The round base of a litter box has a drawer in front and a closed rear. One panel design must serve as drawer front and as rear panel: 100,000 a year.

Datum: the base's vertical axis and the floor; x points out through the panel.
- Outside radius 231, flush with side panels that end at y = ±143; height from z = 10 to the deck floor at z = 177. The drawer front is mounted 0.7 mm lower, its bin screws included, so that it slides clear of the deck floor.
- In front, the bin is screwed on from inside with four 3.5 mm screws at y = ±95, z = 45 and 135. Its face lies at x = 181.8 at the lower pair and 183.4 at the upper. At the rear, the bin stops against the same four places.
- At the rear, two snap hooks 12 wide and 2 thick hang from the deck floor at x = 207, y = ±70. Their barbs point apart and catch at z = 161. Two 3.5 mm screws go up at x = 205, y = ±82, into bosses that hang from the deck floor to z = 163.6.
- Four fingers pull the drawer with up to 25 N.
- Indoor use, wiped wet.

Both positions share one outline, so one ABS moulding carries the features of both. The wall is 3 mm thick and ends 0.3 mm short of each seam line.

The finger pocket is 103 × 41 mm and 24 mm deep, which leaves it clear of the bin's face. Its upper edge is a lip 6 mm high, set 4 mm behind the skin. Behind the lip the pocket is open upward, so fingers hook over it. The mould's core reaches the lip's back through this opening, and no slide is needed there.

Four bosses run inward to the bin's face. They take the screws in front and stop the bin behind. A 2.5 mm shelf near the top has slots for the hooks and holes for the upward screws. A second shelf near the bottom stiffens the edge; its 9 mm holes pass the driver. The hooks' slots need a slide from above, and the shelves' round holes are drilled.

CAD program (FreeCAD, mm):

```python
"""Grip panel."""

import FreeCAD as App
import Part
from FreeCAD import Vector
from math import radians, sqrt, tan

WALL = 3
DRAFT = 1
FINE_DRAFT = 0.6
SEAM = 0.6
LARGE = 3.5  # thread-forming screws
PILOT = {LARGE: 2.7}
CLEAR = {LARGE: 3.9}
BOSS = {LARGE: 7.2}
BASE_R = 231
PANEL_Z = 10
FLOOR_Z = 177
DECK_Z = 180
PANEL_SEAM_X = 143
GRIP_W, GRIP_H, GRIP_R, GRIP_Z, GRIP_DEPTH, GRIP_LIP = 103, 41, 10, 89, 24, 6
HOOK_W = 12
HOOK_T = 2
BARB = 0.8
HOOK_PLAY = 0.15
SHELF_Z, SHELF_EDGE, HOOK_OUT, HOOK_APART = 161, 197, 207, 70
SHELF_T, SHELF_Y, DRIVER_D = 2.5, 130, 9
REAR_SCREW = (205, 82)
BIN_L = 368
BIN_TOP = 169
BIN_BOSSES = [(x, z) for x in (-95, 95) for z in (45, 135)]


def slope(angle):
    return tan(radians(angle))


def bin_front(z):
    return BIN_L / 2 - (BIN_TOP - z) * slope(DRAFT)


def under_shelf(at, line):
    """The seats of a pair of screws under a panel's shelf, which has its drawn height at x = line."""
    return [Vector(at[0], side * at[1], SHELF_Z + 0.1 - (at[0] - line) * slope(FINE_DRAFT)) for side in (-1, 1)]


REAR_SEATS = under_shelf(REAR_SCREW, HOOK_OUT)


def prism(corners, y):
    """An outline of (x, z) corners, drawn straight from -y to y."""
    points = [Vector(x, -y, z) for x, z in corners]
    return Part.Face(Part.makePolygon(points + points[:1])).extrude(Vector(0, 2 * y, 0))


def boss(size, length, face):
    """A screw boss that widens from its face toward its root at +x."""
    r = BOSS[size] / 2
    return Part.makeCone(r, r + length * slope(FINE_DRAFT), length, face, Vector(1, 0, 0))


def pilot(size, depth, face):
    r = PILOT[size] / 2
    return Part.makeCone(r, r - depth * slope(FINE_DRAFT), depth, face, Vector(1, 0, 0))


def bore(d, depth, seat):
    """A hole that goes up from its seat."""
    return Part.makeCylinder(d / 2, depth + 0.5, seat - Vector(0, 0, 0.5))


def hook_slot(side, z0, z1):
    """The slot that a hook passes; the barb catches on its outer edge."""
    width = HOOK_T + BARB + 0.4
    length = HOOK_W + 0.4
    y = side * (HOOK_APART + HOOK_PLAY - width / 2)
    return Part.makeBox(length, width, z1 - z0, Vector(HOOK_OUT - length / 2, y - width / 2, z0))


def ring(inset):
    body = Part.makeCylinder(BASE_R - inset, FLOOR_Z - PANEL_Z, Vector(0, 0, PANEL_Z))
    return body.rotated(Vector(0, 0, 0), Vector(0, 0, 1), 180)  # the seam lies at -x, away from the panel


def shelf(z):
    """A ledge that runs in from a panel's wall at +x; at x = HOOK_OUT its underside is at z."""
    def more(x):
        return (x - HOOK_OUT) * slope(FINE_DRAFT)

    corners = [
        (SHELF_EDGE, z - more(SHELF_EDGE)),
        (BASE_R, z - more(BASE_R)),
        (BASE_R, z + SHELF_T + more(BASE_R)),
        (SHELF_EDGE, z + SHELF_T + more(SHELF_EDGE)),
    ]
    return prism(corners, SHELF_Y).common(ring(2))


def grip_outline(x, grow):
    """The grip's rounded rectangle at x, larger by grow on every side."""
    w, h, r = GRIP_W / 2 + grow, GRIP_H / 2 + grow, GRIP_R + grow
    k = r * (1 - sqrt(0.5))

    def at(y, z):
        return Vector(x, y, GRIP_Z + z)

    return Part.Wire([
        Part.LineSegment(at(r - w, -h), at(w - r, -h)).toShape(),
        Part.Arc(at(w - r, -h), at(w - k, k - h), at(w, r - h)).toShape(),
        Part.LineSegment(at(w, r - h), at(w, h - r)).toShape(),
        Part.Arc(at(w, h - r), at(w - k, h - k), at(w - r, h)).toShape(),
        Part.LineSegment(at(w - r, h), at(r - w, h)).toShape(),
        Part.Arc(at(r - w, h), at(k - w, h - k), at(-w, h - r)).toShape(),
        Part.LineSegment(at(-w, h - r), at(-w, r - h)).toShape(),
        Part.Arc(at(-w, r - h), at(k - w, k - h), at(r - w, -h)).toShape(),
    ])


def grip(grow):
    """The finger pocket of a panel at +x."""
    mouth = BASE_R + 1
    bottom = BASE_R - GRIP_DEPTH - grow
    narrowing = (mouth - bottom) * slope(2)
    body = Part.makeLoft([grip_outline(mouth, grow), grip_outline(bottom, grow - narrowing)], True, True)
    return body.makeFillet(3 + grow, [e for e in body.Edges if e.CenterOfMass.x < bottom + 0.1])


def over_lip(inset):
    """What lies behind the grip's lip and above its edge."""
    edge = GRIP_Z + GRIP_H / 2 - GRIP_LIP
    corners = [(BASE_R - 40, edge - 1.4), (BASE_R, edge), (BASE_R, edge + 20), (BASE_R - 40, edge + 20)]
    return prism(corners, 70).common(ring(inset))


length = 2 * PANEL_SEAM_X - SEAM
panel = ring(0).cut(ring(WALL))
panel = panel.common(Part.makeBox(BASE_R, length, DECK_Z, Vector(1, -length / 2, 0)))
panel = panel.fuse(grip(2.5).common(ring(2)).cut(over_lip(6.5)))
panel = panel.cut(grip(0).cut(over_lip(4)))
panel = panel.multiFuse([shelf(SHELF_Z + 0.1), shelf(PANEL_Z + 2)])

for y, z in BIN_BOSSES:  # they carry the bin in front, and stop it behind
    face = Vector(bin_front(z) + 0.06, y, z)
    panel = panel.fuse(boss(LARGE, 35, face).common(ring(2)))
    panel = panel.cut(pilot(LARGE, sqrt((BASE_R - WALL) ** 2 - y ** 2) - bin_front(z), face))

for side in (-1, 1):
    panel = panel.cut(hook_slot(side, SHELF_Z - 1, SHELF_Z + 4))

# the holes for the panel's screws, and those below them that pass the driver
for seat in REAR_SEATS:
    panel = panel.cut(bore(CLEAR[LARGE], 4, seat))
    panel = panel.cut(bore(DRIVER_D, 6, Vector(seat.x, seat.y, PANEL_Z)))

result = panel.removeSplitter()
Part.show(result)
```
